Three planet gears roll inside this fixed internal gear, which also joins the two end housings of a reducer. Take z = 0 at its front joint face; the rear joint face is at 36.5.

The planets have 27 teeth, module 0.9, 20°, profile shift −0.25, tips 25.65 mm, roots 21.6 mm with 0.27 mm fillets. They are 20 mm wide, centred at z = 15, with axes 20.25 mm from the centre and 0.1 mm of float each way. Each presses with 778 N at its teeth, twice that at peak. Backlash per mesh is 0.05 mm, half of it from this gear.

Both housings are 90 mm across, with 67.97 mm spigots, 4 long in front and 5 behind. M5 screws reach 11 mm in: in front on an 80 mm circle at 0, 90, 180 and 270°, behind on 78 mm at 45° to those. A 6 mm dowel stands 6 mm into each face on a 79 mm circle, at 67.5° in front and 112.5° behind.

We cannot nitride or grind teeth. Yearly need: 3,000.

An orbit of 20.25 mm with 27-tooth planets at module 0.9 asks for 72 teeth. The hollow flanks keep contact pressure low: 190 x 2.49 x √(778 / (20 x 24.3) x 0.625) = 473 MPa. Toughened 42CrMo4 carries that, so the ring is turned from toughened tube and broached, with no quench afterwards to distort it.

The teeth are 21 mm wide, 0.5 beyond the planets at each end. The 68 mm bores on both sides are wider than the 66.6 mm tooth roots, so the broach runs clear. They are ground in one holding, true to the teeth. The tips stand at 63 mm instead of the full-depth 62.55, to clear the planets' root fillets.

The wall outside the roots is 11.7 mm and has room for the M5 threads, 12.5 deep. The dowel holes are 6.03 mm, an easy fit, so that the spigots do the centring.

The model, in CadQuery:

```python
"""Ring gear."""

import math
import cadquery as cq

EDGE = 0.3  # broken edges, seams and the mouths of holes
LEAD = 0.5  # lead-in of seats, spigots and shaft ends
ROOT = 0.4  # radius in turned corners
PITCH = {4: 0.7, 5: 0.8, 6: 1, 10: 1.5}
DRILL_POINT = 118
BODY_D = 90
FRONT_L = 25.5
RING_L = 36.5
RING_AT = FRONT_L
SIDES = (0, 90, 180, 270)
CORNERS = (45, 135, 225, 315)
SCREW_M = 5
FRONT_CIRCLE = 80
REAR_CIRCLE = 78
THREAD_DEEP = 12.5
SPIGOT_D = 68
DOWEL_D = 6
DOWEL_L = 16
DOWEL_CIRCLE = 79
FRONT_DOWEL_ANGLE = 67.5
REAR_DOWEL_ANGLE = 112.5
DOWEL_IN = 10  # pressed length
DOWEL_DRILL = 5.8
DOWEL_SPARE = 1  # reamed beyond the pin, and drilled beyond that
DOWEL_EASY = (DOWEL_D + 0.03, DOWEL_L - DOWEL_IN + DOWEL_SPARE)
MODULE = 0.9
PRESSURE_ANGLE = 20
SUN_TEETH = 18
PLANET_TEETH = 27
RING_TEETH = SUN_TEETH + 2 * PLANET_TEETH
THINNING = 0.025  # of each tooth: 0.05 of backlash a mesh; with the needles' play, 10 arc minutes at the output
SHIFT = 0.25  # outward on the sun, inward on planets and ring: it eases the sun's flanks
SHIFT_GAIN = 2 * SHIFT * MODULE * math.tan(math.radians(PRESSURE_ANGLE))  # of a tooth's thickness
TOOTH_FILLET = 0.3 * MODULE
RING_TIP_D = 63  # shortened to clear the planets' root fillets
RING_ROOT_D = MODULE * (RING_TEETH + 2.5 - 2 * SHIFT)
RING_FACE_W = 21
MESH_AT = 40.5  # the middle of all teeth; like RING_AT, it counts from the reducer's mounting face, 25.5 in front of this part's z = 0
RING_FACE_AT = MESH_AT - RING_FACE_W / 2


def polar(radius, degrees):
    return radius * math.cos(math.radians(degrees)), radius * math.sin(math.radians(degrees))


def drill_point(d):
    return d / 2 / math.tan(math.radians(DRILL_POINT / 2))


def on_front(hole, circle, angles):
    """Holes in the face that looks toward the output."""
    turned = hole.rotate((0, 0, 0), (1, 0, 0), 180).val()
    places = cq.Workplane("XY").pushPoints([polar(circle / 2, a) for a in angles])
    return places.eachpoint(lambda loc: turned.moved(loc), True)


def on_back(hole, circle, angles, z):
    """Holes in the face that looks toward the motor."""
    places = cq.Workplane("XY", origin=(0, 0, z)).pushPoints([polar(circle / 2, a) for a in angles])
    return places.eachpoint(lambda loc: hole.val().moved(loc), True)


def blind_hole(d, deep, core, drilled):
    """A hole down from z = 0, with a broken mouth and a drilled core."""
    return (
        cq.Workplane("XZ")
        .polyline([
            (0, 0), (d / 2 + EDGE, 0), (d / 2, -EDGE), (d / 2, -deep),
            (core / 2, -deep), (core / 2, -drilled), (0, -drilled - drill_point(core)),
        ])
        .close()
        .revolve(360, (0, 0), (0, 1))
    )


def tapped_hole(d, deep):
    """A blind thread, drilled three pitches deeper."""
    return blind_hole(d, deep, d - PITCH[d], deep + 3 * PITCH[d])


def dowel_hole(d, deep):
    """A blind reamed hole, drilled smaller and deeper."""
    return blind_hole(d, deep, DOWEL_DRILL, deep + DOWEL_SPARE)


def base_radius(teeth):
    return MODULE * teeth / 2 * math.cos(math.radians(PRESSURE_ANGLE))


def half_tooth(teeth, radius, thinning):
    """Half the angle that an involute tooth takes up at this radius."""
    alpha = math.radians(PRESSURE_ANGLE)
    roll = math.acos(min(1, base_radius(teeth) / radius))
    return math.degrees((math.pi / 2 - thinning / MODULE) / teeth + math.tan(alpha) - alpha - math.tan(roll) + roll)


def ring_space():
    """One side of a tooth space of the ring gear, outward, as (radius, angle): the involute flank and the fillet at its root."""
    base, start, centre = base_radius(RING_TEETH), RING_TIP_D / 2 - EDGE, RING_ROOT_D / 2 - TOOTH_FILLET
    end = math.hypot(base, math.sqrt(centre**2 - base**2) + TOOTH_FILLET)
    flank = [(r, half_tooth(RING_TEETH, r, SHIFT_GAIN - THINNING)) for r in (start + (end - start) * k / 4 for k in range(5))]
    foot = half_tooth(RING_TEETH, centre, SHIFT_GAIN - THINNING) - math.degrees(TOOTH_FILLET / base)
    sweep = math.degrees(math.acos((end**2 - centre**2 - TOOTH_FILLET**2) / (2 * centre * TOOTH_FILLET)))
    arc = [polar(TOOTH_FILLET, sweep * k / 4) for k in (4, 3, 2, 1, 0)]
    return flank, [(math.hypot(centre + x, y), foot + math.degrees(math.atan2(y, centre + x))) for x, y in arc]


def ring_outline():
    """The room inside the ring gear, with one tooth space on +x."""
    flank, root = ring_space()
    (inner, mouth), (outer, foot), pitch = flank[0], root[-1], 360 / RING_TEETH
    outline = cq.Workplane("XY").moveTo(*polar(inner, -mouth))
    for middle in (k * pitch for k in range(RING_TEETH)):
        outline = (
            outline
            .spline([polar(r, middle - a) for r, a in flank[1:]], includeCurrent=True)
            .threePointArc(*[polar(r, middle - a) for r, a in root[2::2]])
            .threePointArc(polar(outer, middle), polar(outer, middle + foot))
            .threePointArc(*[polar(r, middle + a) for r, a in root[2::-2]])
            .spline([polar(r, middle + a) for r, a in flank[-2::-1]], includeCurrent=True)
            .threePointArc(polar(inner, middle + pitch / 2), polar(inner, middle + pitch - mouth))
        )
    return outline.close()


front = RING_FACE_AT - RING_AT
back = front + RING_FACE_W
ring = (
    cq.Workplane("XZ")
    .moveTo(SPIGOT_D / 2 + LEAD, 0)
    .lineTo(BODY_D / 2 - EDGE, 0)
    .lineTo(BODY_D / 2, EDGE)
    .lineTo(BODY_D / 2, RING_L - EDGE)
    .lineTo(BODY_D / 2 - EDGE, RING_L)
    .lineTo(SPIGOT_D / 2 + LEAD, RING_L)
    .lineTo(SPIGOT_D / 2, RING_L - LEAD)
    .lineTo(SPIGOT_D / 2, back + ROOT)
    .tangentArcPoint((-ROOT, -ROOT), relative=True)
    .lineTo(RING_TIP_D / 2, back)
    .lineTo(RING_TIP_D / 2, front)
    .lineTo(SPIGOT_D / 2 - ROOT, front)
    .tangentArcPoint((ROOT, -ROOT), relative=True)
    .lineTo(SPIGOT_D / 2, LEAD)
    .close()
    .revolve(360, (0, 0), (0, 1))
    .cut(ring_outline().extrude(RING_L))
    .cut(on_front(tapped_hole(SCREW_M, THREAD_DEEP), FRONT_CIRCLE, SIDES))
    .cut(on_back(tapped_hole(SCREW_M, THREAD_DEEP), REAR_CIRCLE, CORNERS, RING_L))
    .cut(on_front(dowel_hole(*DOWEL_EASY), DOWEL_CIRCLE, [FRONT_DOWEL_ANGLE]))
    .cut(on_back(dowel_hole(*DOWEL_EASY), DOWEL_CIRCLE, [REAR_DOWEL_ANGLE], RING_L))
)

result = ring
```
